The control equipment of an AGV hangs in an open frame of three posts. This part is the frame's foot, and the whole frame must come off with a few bolts. 40 a year.

Datum: the vehicle's centreline, positive to the right.
- The posts are 20 x 50 mm tubes, 50 mm front to back, centred at -243, -14 and +520 mm. They are welded on top and are 690 mm tall.
- It stands on a 20 mm steel plate that ends at ±335 mm and has M8 threads at -70 and +230 mm.
- A pump unit of 17 kg hangs from the left post. Its centre is at -329 mm, and 160 mm behind the posts' centreline.
- Someone may lean on the right post with 200 N.
- Indoors, under a cover.

Bolts have to clamp this foot hard, and a tube would be squeezed flat under their heads. Solid flat bar, 50 x 20 mm in S235, avoids that and matches the depth of the posts. It is sawn, drilled twice at 9 mm, and painted with the frame.

It runs from -253 to +530 mm, 783 mm long, flush with the outer faces of the end posts, so each post has a full seat to weld to.

On the right the bar overhangs its support by 185 mm to the last post. A person's 200 N pressing down there gives 37 N m, or 11 MPa in a section of 3,330 mm³. Pushing sideways at the top of the post, 700 mm above the middle of the bar, it gives 140 N m and 42 MPa, still far below the 235 MPa at which S235 yields. On the left the bar rests on the plate to its very end, and the pump's 167 N acts 76 mm beyond that, which gives 4 MPa.

The pump also tips the frame backward with 27 N m. The 50 mm width gives the bolts a 25 mm lever against this, so together they pull about 0.9 kN once the pump's own weight is taken off. A person who pushes the top of the right post backward, 710 mm above the plate, adds 142 N m, or 5.7 kN. Even if one bolt took all 6.6 kN, that is well below the 16 kN or so to which an M8 of class 8.8 is tightened.

The model, in OpenSCAD:

```openscad
// Bay sill.

$fn = 96;

CLEARANCE_M8 = 9;
TUBE = [20, 50, 2];
POSTS_X = [-243, -14, 520];
BAY_BOLTS_X = [-70, 230];
BEAM_SPAN = [POSTS_X[0] - TUBE[0] / 2, POSTS_X[2] + TUBE[0] / 2];
eps = 0.01;

module block(x0, x1, y0, y1, z0, z1) {
    translate([x0, y0, z0])
        cube([x1 - x0, y1 - y0, z1 - z0]);
}

module holes(points, d, start, end) {
    for (p = points)
        translate([p[0], p[1], start - eps])
            cylinder(d = d, h = end - start + 2 * eps);
}

difference() {
    block(BEAM_SPAN[0], BEAM_SPAN[1], -TUBE[1] / 2, TUBE[1] / 2, -TUBE[0] / 2, TUBE[0] / 2);
    holes([for (x = BAY_BOLTS_X) [x, 0]], CLEARANCE_M8, -TUBE[0] / 2, TUBE[0] / 2);
}
```
